Please design the measuring tube of a throwaway 5 mL pipette; we need 5 million a year.

Take the tip-end face as datum. A tip enters there by 1 mm, with a spigot 8.15 mm across at its root. It holds 0.795 mL up to the spigot's end. A mouthpiece enters the far end by 4.8 mm, also 8.15 mm at its root. Both are clear polystyrene with 10 mm shoulders that should finish flush. Each shoulder carries a ring-shaped ridge, 0.3 mm high and 9.1 mm across, that can be melted flat against the tube's end. Both joints must be airtight with nothing added.

The scale needs 0.1 mL steps at least 1.5 mm apart, from 1 mL total content to 8 mL, true within 2%. Leave at least 30 mm unmarked above it for fingers. Length is at most 190 mm.

The tube is held at the mouthpiece while 3 N pushes sideways 37 mm beyond the datum. Contents are watery and must be visible. It is sterilised by radiation.

Clear medical polystyrene matches both neighbours, so the joints can be welded. Injection moulding suits 5 million a year and forms the ends and ticks together.

The outside is 10 mm, flush with the shoulders. The bore is 8.3 mm at the ends, giving the spigots 0.15 mm of play, and 8.2 mm at the middle, so that two core pins can be drawn. Normal draft would make an even scale false.

At the 8.25 mm mean, 1 mL takes 18.7 mm and a step 1.87 mm. The first mark stands at 4.8 mm, where tip and tube together hold 1 mL, and the last at 135.7 mm. A length of 170 mm leaves 34 mm plain.

The 71 ticks are grooves 0.1 mm deep, to be inked. Their 0.15 mm root radius keeps the notch mild: at the last mark, 3 N gives 10 MPa in the plain wall and about 26 MPa at the root, against some 45 MPa.

CAD program (CadQuery, mm):

```python
"""Barrel."""

import math
import cadquery as cq

BARREL_D, BARREL_LENGTH = 10, 170
BORE = 8.25  # the mean, which the scale is worked from
BORE_TAPER = 0.1
END_BORE, WAIST_BORE, WAIST_X = BORE + BORE_TAPER / 2, BORE - BORE_TAPER / 2, BARREL_LENGTH / 2
TIP_LENGTH = 37.2  # from the orifice to the weld face of the flange
CONE_LENGTH = 28
BLEND_R = 40
TIP_SPIGOT = 1
FUNNEL_D, FUNNEL_LENGTH = 7.6, 0.5  # the spigot's end drains the barrel into the neck
ORIFICE_D, CONE_BORE, NECK_BORE = 1.4, 6.75, 6.95
MAIN_ML, EXTRA_ML = 4, 3
TICK_DEPTH, TICK_R = 0.1, 0.15  # moulded in and inked, with a round root that keeps the notch mild
TENTH_ARC, HALF_ARC = (-20, 20), (-60, 60)
WHOLE_ARC = (-135, 135)
EXTRA_HALF_ARC, EXTRA_WHOLE_ARC = (-20, 60), (-20, 95)
SPIGOT_X = TIP_LENGTH + TIP_SPIGOT


def half_section(*stations):
    """Half the section of a round body about X, from (x, diameter) stations."""
    start, end = (stations[0][0], 0), (stations[-1][0], 0)
    return cq.Sketch().polygon([end, *[(x, d / 2) for x, d in reversed(stations)], start, end])


def tip_room():
    """The inside of the tip, which holds most of the last millilitre."""
    section = half_section((0, ORIFICE_D), (CONE_LENGTH, CONE_BORE),
                           (SPIGOT_X - FUNNEL_LENGTH, NECK_BORE), (SPIGOT_X, FUNNEL_D))
    section = section.vertices(">>X[1]").fillet(BLEND_R)
    return cq.Workplane("XY").placeSketch(section).revolve(360, (0, 0, 0), (1, 0, 0))


def tick_rows():
    """(x of the first from the barrel's tip end, pitch, count, arc) for each row of like ticks.
    The 4 mark stands where the welded tip and the bore together hold 1 mL."""
    bore_area = math.pi * BORE ** 2 / 4
    ml = round(1000 / bore_area, 1)
    four = round(TIP_SPIGOT + (1000 - tip_room().val().Volume()) / bore_area, 1)
    zero = four + MAIN_ML * ml
    return [*[(four + tenth * ml / 10, ml / 2, 2 * (MAIN_ML + EXTRA_ML), TENTH_ARC) for tenth in (1, 2, 3, 4)],
            (four, ml, MAIN_ML + 1, WHOLE_ARC),
            (four + ml / 2, ml, MAIN_ML, HALF_ARC),
            (zero + ml / 2, ml, EXTRA_ML, EXTRA_HALF_ARC),
            (zero + ml, ml, EXTRA_ML, EXTRA_WHOLE_ARC)]


def tick_groove(start, end):
    """One round groove at x = 0."""
    return (
        cq.Workplane("XZ")
        .moveTo(0, BARREL_D / 2 - TICK_DEPTH + TICK_R)
        .circle(TICK_R)
        .revolve(end - start, (0, 0, 0), (1, 0, 0))
        .rotate((0, 0, 0), (1, 0, 0), start)
    )


def barrel_room():
    """The inside of the barrel."""
    section = half_section((0, END_BORE), (WAIST_X, WAIST_BORE), (BARREL_LENGTH, END_BORE))
    return cq.Workplane("XY").placeSketch(section).revolve(360, (0, 0, 0), (1, 0, 0))


# The skin is one true cylinder, kept in twelve strips so that it meshes round between the ticks
skin = cq.Wire.assembleEdges([
    cq.Edge.makeCircle(BARREL_D / 2, cq.Vector(0, 0, 0), cq.Vector(1, 0, 0), a, a + 30)
    for a in range(0, 360, 30)
])
barrel = (
    cq.Workplane("YZ")
    .add(skin)
    .toPending()
    .extrude(BARREL_LENGTH, clean=False)
    .cut(barrel_room(), clean=False)
)
for x, pitch, count, arc in tick_rows():
    groove = tick_groove(*arc).val()
    row = (
        cq.Workplane("XY")
        .pushPoints([(x + i * pitch, 0) for i in range(count)])
        .eachpoint(lambda loc: groove.moved(loc))
    )
    barrel = barrel.cut(row, clean=False)

result = barrel
```
